Needed: 20,000 a year of a closure for the open ends of a small instrument housing, two to each instrument. Each closure lies against a flat end face 12.8 mm wide, between a floor and a lid that are 11.2 mm apart and both project 1.1 mm beyond that face; it must not stand out past them. Behind it, floor and lid each carry a rib 0.7 mm high that ends flush with that face. It also ties lid to floor through two M1.6 countersunk screws (ISO 2009, 3 mm heads), which lie on the vertical centreline, 2.7 mm above and below mid-height. The housing's walls take any knocks, so it has only to clamp flat and keep out pocket dust.

With no load beyond two small screws, 1 mm aluminium sheet (5052-H32) is enough, and it stays 0.1 mm inside the projecting edges. The plate is pierced and blanked in one stroke, countersunk and anodised.

It measures 10.9 x 12.8 mm, which leaves 0.3 mm in height for the castings' variation. Even with all of this on one side, the plate overlaps the rib behind the slot by 0.4 mm, which keeps the dust out. The corners are rounded by 0.5 mm, as suits a blanking die.

The holes decide whether so thin a sheet can take countersunk heads. A close 1.7 mm hole under a 3.6 mm countersink would leave almost a knife edge, as the cone would be 0.95 mm deep. Opened to 2.3 mm, the hole meets the cone at 0.65 mm and keeps a land of 0.35 mm. The cone still centres the screw, so the wide hole costs no accuracy.

The model, in CadQuery:

```python
"""End plate, lying on its inner face: X is the housing's vertical, and Z points out of the housing."""

import cadquery as cq

DEPTH = 12.8
WALL_H = 11.2
PLATE_T = 1
PLATE_CORNER = 0.5
END_SCREW = 1.6
END_SCREW_SPAN = 5.4
END_HOLE = 2.3
PLAY = 0.1
GAP = 0.2
SINK = {1.6: 3.6, 2: 4.4}
PLATE_H = WALL_H - GAP - PLAY

result = (
    cq.Workplane("XY")
    .box(PLATE_H, DEPTH, PLATE_T, centered=(True, True, False))
    .edges("|Z")
    .fillet(PLATE_CORNER)
    .faces(">Z")
    .workplane(origin=(0, 0, PLATE_T))
    .pushPoints([(-END_SCREW_SPAN / 2, 0), (END_SCREW_SPAN / 2, 0)])
    .cskHole(END_HOLE, SINK[END_SCREW], 90)
)
```
